- Supports the right-hand edge of a framed solar module on a raft, and ties it to two cross bars behind.
- Module: 992 wide, 1650 long, 40 thick. Distances count up the slope from its lower edge.
- The frame's two M8 holes on this side are at 300 and 1250, 18 in from the module's side.
- The bars, 40 mm square aluminium tube, lie across behind the rail at 130 and 850, and are welded to it.
- Wind: 750 N square to the module, from front or back, shared by two rails.
- Nothing may shade the glass.
- Salt air. 10 a year.

The upper bolt is 400 beyond the upper bar, and that overhang sets the section. Of the rail's 375 N, 207 fall on that bolt, which makes 83 N m at the bar. Equal angle 40 x 40 x 4 has about 1550 mm³ there: 53 MPa, which 6061 stands even beside a weld.

A flat bar could hold the bolts too, but would bend far more. The angle's second leg gives the stiffness and stands beside the module's frame, half a millimetre off. It ends 4 below the front face, so it casts no shade.

The rail is sawn to 1375, from 25 below the module's edge to 100 past the upper bolt; the top fifth of the module needs no support. Two 9 mm holes, 22.5 from the heel, match the frame's. They aren't symmetrical along the rail, so it has a hand.

The model, in CadQuery:

```python
"""Right module rail."""

import cadquery as cq

CLEAR_8 = 9
MODULE_W = 992
MOUNT_X, MOUNT_YS = 478, (300, 1250)  # the module's four 9 mm holes for M8
MRAIL, MRAIL_T, MRAIL_FROM, MRAIL_TO = 40, 4, -25, 1350
MRAIL_X = MODULE_W / 2 + MRAIL_T + 0.5


def angle_section(leg, wall, length):
    """A length of equal angle along z, about its middle, with its heel on the axis."""
    return (
        cq.Workplane("XY")
        .polyline([(0, 0), (leg, 0), (leg, wall), (wall, wall), (wall, leg), (0, leg)])
        .close()
        .extrude(length / 2, both=True)
    )


MRAIL_MID = (MRAIL_FROM + MRAIL_TO) / 2
MRAIL_HOLES = [y - MRAIL_MID for y in MOUNT_YS]
hand = 1

holes = (
    cq.Workplane("XZ")
    .pushPoints([(MRAIL_X - MOUNT_X, hand * z) for z in MRAIL_HOLES])
    .circle(CLEAR_8 / 2)
    .extrude(-MRAIL_T)
)
rail = angle_section(MRAIL, MRAIL_T, MRAIL_TO - MRAIL_FROM).cut(holes)

result = rail
```
